- Sits between a drone motor's turning bell and its propeller. It centres the propeller and closes the bell's cooling channels from above.
- Datum: the bell's top face, on the shaft's axis.
- Bell: 67.6 mm across. Its channels, 9 mm wide, are open at the top and must work as a fan.
- Shaft: its head, 13 mm across, stands 2 mm above the datum.
- Propeller hub: flat underneath, 24 mm wide, 2.5 mm thick, with a 6 mm middle hole. It may sit up to 5 mm above the datum.
- Four M3 screws on an 18 mm circle pass from propeller to bell and clamp all three.
- Loads: 115 N of lift and 3.2 N m, at up to 6,500 rpm.
- Spray and dust. 1,800 a year.

At 6,500 rpm, running true matters most. Everything that centres is round, so I turn the cover from 6061-T6 bar in two chuckings.

A pocket underneath, 13.1 mm wide and 2.5 mm deep, drops over the shaft's head and centres the cover. Its roof clears the head by 0.5 mm, so the cover rests on the bell and not on the shaft. On top, a pilot of 5.96 mm enters the propeller's hole. It is 2 mm tall and stays below the hub's top.

The propeller sits on a 26 mm boss, 4.4 mm above the bell, which leaves 1.9 mm of metal over the pocket. The screws squeeze the boss, and friction carries the torque. Outside the boss the cover only has to close the channels, so a 1.4 mm disc is enough and keeps the rim light.

The 3.4 mm screw holes are drilled in a jig.

The model, in build123d:

```python
"""Bell cover. z points up along the shaft's axis; the datum, the bell's top face, lies at z = 39.6."""

import math
from build123d import *

CLEAR = {3: 3.4, 4: 4.5, 5: 5.5}
BELL_TOP = 39.6
BELL_D = 67.6
SHAFT_HEAD_D = 13
SHAFT_HEAD_H = 2
COVER_TOP, COVER_BOSS_D, HUB_Z, PILOT_D, PILOT_H = 41, 26, 44, 6, 2
PROP_PCD = 18
UP = (Align.CENTER, Align.CENTER, Align.MIN)


def sin(degrees):
    return math.sin(math.radians(degrees))


def cos(degrees):
    return math.cos(math.radians(degrees))


def polar(angle, r, beside=0):
    """The point r along a ray and so far to its left."""
    return r * cos(angle) - beside * sin(angle), r * sin(angle) + beside * cos(angle)


def outline(corners, plane=Plane.XY):
    """A face through corners (u, v) or (u, v, radius)."""
    with BuildSketch(plane) as sketch:
        Polygon(*[c[:2] for c in corners], align=None)
        for corner in corners:
            if len(corner) > 2:
                fillet(sketch.vertices().sort_by_distance((*corner[:2], 0))[0], corner[2])
    return sketch.sketch


def section(*corners):
    """The half section (radius, z) of a round piece."""
    return outline(corners, Plane.XZ)


def hole(at, along, d, depth, **more):
    return {"at": tuple(at), "along": tuple(along), "d": d, "depth": depth, **more}


def drill(holes):
    """Takes the holes out of the piece that is being built."""
    for h in holes:
        with Locations(Plane(h["at"], z_dir=h["along"])):
            Cylinder(h.get("ream", h["d"]) / 2, h["depth"], align=UP, mode=Mode.SUBTRACT)
            if "tap" in h:
                Cylinder(h["tap"] / 2, h["tap_depth"], align=UP, mode=Mode.SUBTRACT)
            if "countersink" in h:
                Cone(h["countersink"] / 2, 0, h["countersink"] / 2, align=UP, mode=Mode.SUBTRACT)


PROP_POINTS = [polar(a, PROP_PCD / 2) for a in range(45, 360, 90)]
COVER_OUTSIDE = [(PILOT_D / 2 - 0.4, HUB_Z + PILOT_H), (PILOT_D / 2 - 0.02, HUB_Z + PILOT_H - 0.4), (PILOT_D / 2 - 0.02, HUB_Z), (COVER_BOSS_D / 2, HUB_Z), (COVER_BOSS_D / 2, COVER_TOP),
                 (BELL_D / 2 - 0.4, COVER_TOP), (BELL_D / 2, COVER_TOP - 0.4), (BELL_D / 2, BELL_TOP)]
COVER_POCKET_D, COVER_POCKET_H = SHAFT_HEAD_D + 0.1, SHAFT_HEAD_H + 0.5
COVER_HOLES = [hole((x, y, HUB_Z), (0, 0, -1), CLEAR[3], HUB_Z - BELL_TOP + 2) for x, y in PROP_POINTS]

with BuildPart() as cover:
    revolve(section((0, HUB_Z + PILOT_H), *COVER_OUTSIDE, (0, BELL_TOP)), Axis.Z)
    drill([hole((0, 0, BELL_TOP), (0, 0, 1), COVER_POCKET_D, COVER_POCKET_H), *COVER_HOLES])

result = cover.part
```
